- This plate closes one side of a robot fingertip. Another finger passes 2 mm from its outer face, so nothing may stand proud.
- Coordinates in mm from the finger's last hinge at (0, 0); y is toward the finger's back. Seen on the outer face with y up, x counts to the left.
- It is screwed to a hinge lever at (23, 10) and (23, 2.5), and to four 5.5 mm posts at (10, -10), (41.5, 0), (35.4, 9.2) and (35.4, -9.2). All are M3 countersunk screws.
- A pad plate 2 mm thick has a 16 mm wide tab that enters at (22.7, -11).
- The previous link's plate lies in the same plane: 10 mm radius about the hinge and, with the finger straight, everything above y = 4.5 out to x = 17.8. Below the hinge its edge runs from (-4.7, -8.8) to (-7.5, -13.5), with plate on the palm side of that line. The tip closes 56° toward -y.
- Worst load: a 20 N knock across the plate at the tip.
- Three a year, in a dry room.

Six flush screws and a neighbour in the same plane settle most of this plate. I mill it from 2 mm 7075-T6 sheet, a strong alloy, because the countersinks are 1.6 mm deep and the tip may be knocked.

The outline keeps 3.5 mm from the outer screw centres to the edge. That gives a 27 mm width, a nose of 13.5 mm radius and a 3.5 mm front corner. The price is a rim of only 0.2 mm at the outer face beside those 6.6 mm countersinks, so the edges need care in deburring.

Round the hinge I cut a 10.5 mm radius, 0.5 mm clear of the previous plate. Behind it the edge drops to y = 3.5, 1 mm under that plate, and rises again to carry the two lever screws. With the tip closed by 56°, the front corner stays 0.8 mm clear of the previous plate's edge below the hinge. The tab slot is 2.15 mm wide with round ends. A window inside the nose takes about 1 g off the end of the finger and leaves a solid ledge under the lever screws.

The part in build123d (millimetres):

```python
"""Tip plate left."""

import math
from build123d import *

PLATE_T = 2
TIP_LENGTH = 45
HALF_WIDTH = 13.5
KNUCKLE_R, KNUCKLE_GAP = 10, 0.5
SOCKET_R = KNUCKLE_R + KNUCKLE_GAP
SHOULDER_TOP = 7
SMALL_R = 1
M3_CLEAR = 3.4
SINK_D = 6.6
EAR_R = 3.5
BACK_SCREW_Y = 10
INNER_SCREW_Y = 2.5
WINDOW_R = 2.2
NOSE_X = TIP_LENGTH - HALF_WIDTH
NOSE_POST_R, NOSE_POST_ANGLE = 10, 67
HEEL_POST, HEEL_R = (10, -10), 3.5
TIP_SCREW_X = 23
TIP_SHOULDER = (16.5, 3.5)
TIP_WINDOW_X, TIP_WINDOW_STEP, TIP_WINDOW_R, TIP_WINDOW_LEDGE, LEDGE_R = 17, 26.5, 6.5, -1, 3
PAD_PLATE_Y = -10
TAB_W = 16
TAB_PLAY = 0.15  # takes sheet that is 0.1 over its size
TIP_PAD_X = (HEEL_POST[0] + NOSE_X + NOSE_POST_R * math.cos(math.radians(NOSE_POST_ANGLE))) / 2  # midway between two posts


def polar(radius, angle, centre=(0, 0)):
    return centre[0] + radius * math.cos(math.radians(angle)), centre[1] + radius * math.sin(math.radians(angle))


def on_socket(y):
    return math.sqrt(SOCKET_R**2 - y**2), y


def corners(sketch, *points):
    """The sketch's vertices nearest to the points."""
    return [sketch.vertices().sort_by_distance((*point, 0))[0] for point in points]


def tip_posts():
    nose = [polar(NOSE_POST_R, angle, (NOSE_X, 0)) for angle in (0, NOSE_POST_ANGLE, -NOSE_POST_ANGLE)]
    return [*nose, HEEL_POST]


TIP_SCREWS = [(TIP_SCREW_X, BACK_SCREW_Y), (TIP_SCREW_X, INNER_SCREW_Y)]


def slot_between(a, b, width):
    with BuildSketch() as slot:
        SlotCenterPoint(((a[0] + b[0]) / 2, (a[1] + b[1]) / 2), b, width)
    return slot.sketch


def tab_slot(x):
    """The tab's corners reach into the round ends."""
    y, width = PAD_PLATE_Y - PLATE_T / 2, PLATE_T + TAB_PLAY
    half = (TAB_W + TAB_PLAY - math.sqrt(width**2 - PLATE_T**2)) / 2
    return slot_between((x - half, y), (x + half, y), width)


def tip_outline():
    ear, heel = TIP_SCREW_X - EAR_R, HEEL_POST[0] - HEEL_R
    shoulder = on_socket(TIP_SHOULDER[1])
    with BuildSketch() as outline:
        Polygon((heel, -HALF_WIDTH), (NOSE_X, -HALF_WIDTH), (NOSE_X, HALF_WIDTH), (ear, HALF_WIDTH), (ear, SHOULDER_TOP), TIP_SHOULDER, (heel, shoulder[1]), align=None)
        fillet(corners(outline, (heel, -HALF_WIDTH)), HEEL_R)
        with Locations((NOSE_X, 0)):
            Circle(HALF_WIDTH)
        Circle(SOCKET_R, mode=Mode.SUBTRACT)
        fillet(corners(outline, (ear, HALF_WIDTH), (ear, SHOULDER_TOP), TIP_SHOULDER), EAR_R)
        fillet(corners(outline, shoulder), SMALL_R)
    return outline.sketch


def tip_window():
    near = [(TIP_WINDOW_STEP, TIP_WINDOW_R), (TIP_WINDOW_X, TIP_WINDOW_LEDGE), (TIP_WINDOW_X, -TIP_WINDOW_R)]
    ledge = (TIP_WINDOW_STEP, TIP_WINDOW_LEDGE)
    with BuildSketch() as window:
        with BuildLine():
            Polyline((NOSE_X, TIP_WINDOW_R), near[0], ledge, *near[1:], (NOSE_X, -TIP_WINDOW_R))
            ThreePointArc((NOSE_X, -TIP_WINDOW_R), (NOSE_X + TIP_WINDOW_R, 0), (NOSE_X, TIP_WINDOW_R))
        make_face()
        fillet(corners(window, ledge), LEDGE_R)
        fillet(corners(window, *near), WINDOW_R)
    return window.sketch


left = True

with BuildPart() as plate:
    extrude(tip_outline(), PLATE_T)
    extrude(tip_window(), PLATE_T, dir=(0, 0, 1), mode=Mode.SUBTRACT)
    extrude(tab_slot(TIP_PAD_X), PLATE_T, mode=Mode.SUBTRACT)
    with Locations((0, 0, PLATE_T)):
        with Locations(*TIP_SCREWS, *tip_posts()):
            CounterSinkHole(M3_CLEAR / 2, SINK_D / 2, counter_sink_angle=90)
    if left:
        mirror(about=Plane.YZ, mode=Mode.REPLACE)

result = plate.part
```
